- Job: stands on one leg of a pair of dividers, lets the adjusting screw slide through it, and takes the adjuster's push into the leg.
- Datum: the leg's upper face, at the centre of a 3.0 mm reamed hole. The leg is steel, 2.4 mm thick and 7 mm wide, with the hole midway.
- The M3 screw runs parallel to that face, with its axis 3.3 mm above it.
- A sleeve on the screw pushes on the post with a flat ring, 3.2 mm inside and 5.8 mm outside.
- The post must swivel 31° in the leg as the tool opens, and never come out.
- Load along the screw: 4 to 5 N in use, about 170 N if a user forces the adjuster.
- Bench use, light oil.
- 10,000 needed each year.

The post must swivel yet stay in for good, so it is riveted loosely. Its 2.95 mm shank is 2.45 mm long in a leg 2.4 mm thick, which leaves 0.05 mm of play both ways. The tail is hollow, with a 2 mm bore, so it rolls over to a 4.2 mm head without swelling the shank.

The head is 6.5 mm across and 6.4 mm high. The 3.2 mm cross hole gives the M3 screw 0.2 mm of freedom and leaves 1.5 mm of metal above it and 1.7 mm below. The top edge is rounded to 1.3 mm for the fingers.

A forced adjuster bends the shank. If the shank took it all, the stress would be 170 × 3.3/(π × 2.95³/32) = 223 MPa, but the head's flat base on the leg carries a share.

Brass C260 rivets without cracking and runs well on steel. The post is turned, then cross drilled in a jig.

CAD program (CadQuery, mm):

```python
"""Guide post. It stands on the leg's face at z = 0, and its cross hole runs along y."""

import cadquery as cq

LEG_T = 2.4                         # ground on both faces
POST_HOLE = 3
PLAY = 0.05                         # running fits
POST_D, POST_H, POST_EDGE_R = 6.5, 6.4, 1.3
SCREW_H = 3.3                       # screw's axis over the legs' faces
RIVET_D, RIVET_H, RIVET_BORE = 4.2, 0.5, 2  # a hollow tail, rolled over without swelling the shank
CLEAR_D = 3.2

post = (
    cq.Workplane("XY")
    .circle(POST_D / 2)
    .extrude(POST_H)
    .faces(">Z")
    .edges()
    .fillet(POST_EDGE_R)
)
shank = cq.Workplane("XY").circle((POST_HOLE - PLAY) / 2).extrude(-LEG_T - PLAY)
rivet = (
    cq.Workplane("XY", origin=(0, 0, -LEG_T - PLAY))
    .circle(RIVET_D / 2)
    .circle(RIVET_BORE / 2)
    .extrude(-RIVET_H)
)
cross_hole = (
    cq.Workplane("XZ", origin=(0, 0, SCREW_H))
    .circle(CLEAR_D / 2)
    .extrude(POST_D, both=True)
)

result = (
    post.union(shank)
    .union(rivet)
    .faces("<Z")
    .edges()
    .fillet(RIVET_H - 0.1)
    .cut(cross_hole)
)
```
